For the hand brake of a milling spindle I need the shoe that presses a lining on a 100 mm drum.

Origin: the drum's axis. The shoe swings on a fixed pin of 13.95 mm at (-75, -50), between a collar and a clip 26.1 apart. An eccentric, 33.95 across, works it. With the brake on, the eccentric's middle is near (-75, 50), and it moves about 1.7 toward the drum and 0.3 along y over its stroke. It pushes with 1.7 kN when someone pulls the handle hard.

The lining is bought: 3 thick, 26 wide, 54 long, to be bonded on and centred on the side facing the pin and the eccentric. The housing's wall is at x = -125. It is dry in there, with some lining dust. The brake is used at each tool change. 300 a year.

The eccentric acts 100 mm from the pin and the working part of the lining 55, so the lining presses with 1.7 x 100 / 55 = 3.1 kN. Between pin and eccentric the shoe is a beam: 3,100 x 55 x 45 / 100 = 77 N m on a section about 41 x 26, or 11 N/mm2. Aluminium 6061-T6 does that easily, and the whole outline is milled from bar in one height of 26, which fits between collar and clip.

The lining's seat has a radius of 50 + 3 = 53 and spans 60 degrees, which is the lining's length. It is centred on the drum when the brake is on. With the brake off, the lining's middle lifts 0.9 off the drum, but its end by the pin only 0.1, and the glue alone can take that up: left at its full thickness, that end may drag on the running drum. So once the lining is bonded on, its last 10 mm by the pin are filed to a taper, 0.3 deep at the end; it then clears by about 0.3 there even with 0.1 of glue, and the other 44 mm do the braking.

The eccentric works in a slot 34 wide and 40 long, the long way along y. It can shift that way without jamming, and only its movement toward the drum reaches the shoe. The wall it pushes on is about 10 thick. The pin's hole is a plain 14 mm bore: the shoe swings barely a degree.

The model, in OpenSCAD:

```openscad
// Brake shoe. The drum's axis is z; heights count from the tilt centre of the mill's head, so the shoe lies at 354 to 380.

$fn = 192;

SPINDLE_PULLEY_D = 100;
BRAKE_AT = [-75, 55];
BRAKE_ANCHOR = [-75, -50];
BRAKE_Z = [354, 380];
BRAKE_ARC = [150, 210];
LINING_T = 3;  // once bonded on, its last 10 mm by the pin are filed to a taper, 0.3 deep at the end
BRAKE_CAM_D = 34;
BRAKE_THROW = 5;
ANCHOR_D = 14;

function polar(r, angle) = r * [cos(angle), sin(angle)];

function unit(v) = v / norm(v);

// Arc that rounds corner p between its neighbours a and b, counterclockwise.
function rounded(a, p, b, radius) =
    let (
        u = unit(a - p),
        v = unit(b - p),
        half = acos(u * v) / 2,
        centre = p + unit(u + v) * radius / sin(half),
        start = atan2(u[0], -u[1]),
        sweep = 180 - 2 * half,
        steps = ceil($fn * sweep / 360)
    )
    [for (i = [0 : steps]) centre + polar(radius, start + sweep * i / steps)];

module brake_shoe_plan() {
    r = SPINDLE_PULLEY_D / 2 + LINING_T;
    x = BRAKE_AT[0];
    y = BRAKE_AT[1];
    heel = BRAKE_ANCHOR[1];

    top_left = [x - 26, y + 22];
    heel_left = [x - 14, heel - 14];
    heel_right = [x + 12, heel - 14];
    top_right = [x + 25, y + 22];
    arc_low = polar(r, BRAKE_ARC[1]);
    arc_high = polar(r, BRAKE_ARC[0]);
    arc_steps = ceil($fn * (BRAKE_ARC[1] - BRAKE_ARC[0]) / 360);

    difference() {
        polygon(concat(
            rounded(top_right, top_left, heel_left, 22),
            rounded(top_left, heel_left, heel_right, 12),
            rounded(heel_left, heel_right, arc_low, 12),
            [for (i = [0 : arc_steps])
                polar(r, BRAKE_ARC[1] + (BRAKE_ARC[0] - BRAKE_ARC[1]) * i / arc_steps)],
            rounded(arc_high, top_right, top_left, 22)
        ));

        // Cam slot
        translate([x, y - BRAKE_THROW])
            hull()
                for (side = [-1, 1])
                    translate([0, side * 3])
                        circle(d = BRAKE_CAM_D);

        // Anchor bore
        translate(BRAKE_ANCHOR)
            circle(d = ANCHOR_D);
    }
}

module shoe() {
    translate([0, 0, BRAKE_Z[0]])
        linear_extrude(height = BRAKE_Z[1] - BRAKE_Z[0])
            brake_shoe_plan();
}

shoe();
```
